Moving plate of a spring-closed, magnet-opened holding brake. Datum: the magnet's pole face and the shaft's axis.

The magnet has an inner pole from 56 to 68 mm diameter and an outer pole from 85 to 106. Six springs of 7 mm diameter push the plate away with 105 N each, on a 95 mm circle at 30°, 90° and so on. It travels 0.15 mm onto a friction disc whose lining runs from 70 to 86 mm. Three fixed posts, 7 mm thick, stand on the 95 circle at 0°, 120° and 240°; four screw heads, also 7 mm, stand there at 45°, 135°, 225° and 315°, 4 mm high. A toothed hub of 55 mm turns inside.

The brake holds 19.8 Nm, half of it through this plate. Up to 120 °C, with lining dust. The plate's thickness enters directly into the gap. Yearly need: 10,000.

This plate is half magnet and half brake pad, so it needs soft steel with two flat faces. Mild steel is blanked, ground on both sides and zinc plated, to 4.8 mm within 0.01 over the zinc. At 5 µm a face the zinc adds 0.01 mm, so the plate is ground to 4.79 mm.

The thickness follows the flux. At the inner pole's edge the section is π x 68 x 4.8 = 1025 mm², close to the 1080 mm² of pole face that the plate covers. A much thinner plate would throttle the pull.

The 57 mm bore clears the hub by 1 mm all round, and the outside matches the pole at 106 mm. Three notches, 7.5 mm wide, ride on the posts and take the torque: 9.9 Nm at 47.5 mm is 70 N each if they share it. Their 0.25 mm a side lets the plate slide, at the price of a little play. Four notches of 8.4 mm clear the screw heads. All seven end outside the lining, by 0.3 mm at the closest.

The model, in FreeCAD:

```python
"""Brake armature. Three notches ride on the spacers and take the torque; four clear the mounting screws.

z = 0 is the face on the friction disc; with the brake closed, the magnet's pole face lies at z = 4.95."""

import FreeCAD as App
import Part
from FreeCAD import Vector

BRAKE_D = 106
BRAKE_PCD = 95
ARMATURE_T = 4.8
ARMATURE_BORE = 57
SPACER_D = 7
NOTCH_W = 8.4
SPACER_ANGLES = (0, 120, 240)
DIAGONALS = range(45, 360, 90)
thickness = ARMATURE_T
bore = ARMATURE_BORE
notches = [*[(a, SPACER_D + 0.5) for a in SPACER_ANGLES], *[(a, NOTCH_W) for a in DIAGONALS]]


def notch(angle, width):
    """A round-ended notch, open at the rim."""
    x, r = BRAKE_PCD / 2, width / 2
    arc = Part.Arc(Vector(x, r, 0), Vector(x - r, 0, 0), Vector(x, -r, 0)).toShape()
    sides = Part.makePolygon([Vector(x, -r, 0), Vector(x + 10, -r, 0), Vector(x + 10, r, 0), Vector(x, r, 0)])
    profile = Part.Face(Part.Wire([arc, *sides.Edges]))
    return profile.extrude(Vector(0, 0, thickness)).rotated(Vector(0, 0, 0), Vector(0, 0, 1), angle)


plate = Part.makeCylinder(BRAKE_D / 2, thickness)
plate = plate.cut(Part.makeCylinder(bore / 2, thickness))
for angle, width in notches:
    plate = plate.cut(notch(angle, width))

result = plate
Part.show(result)
```
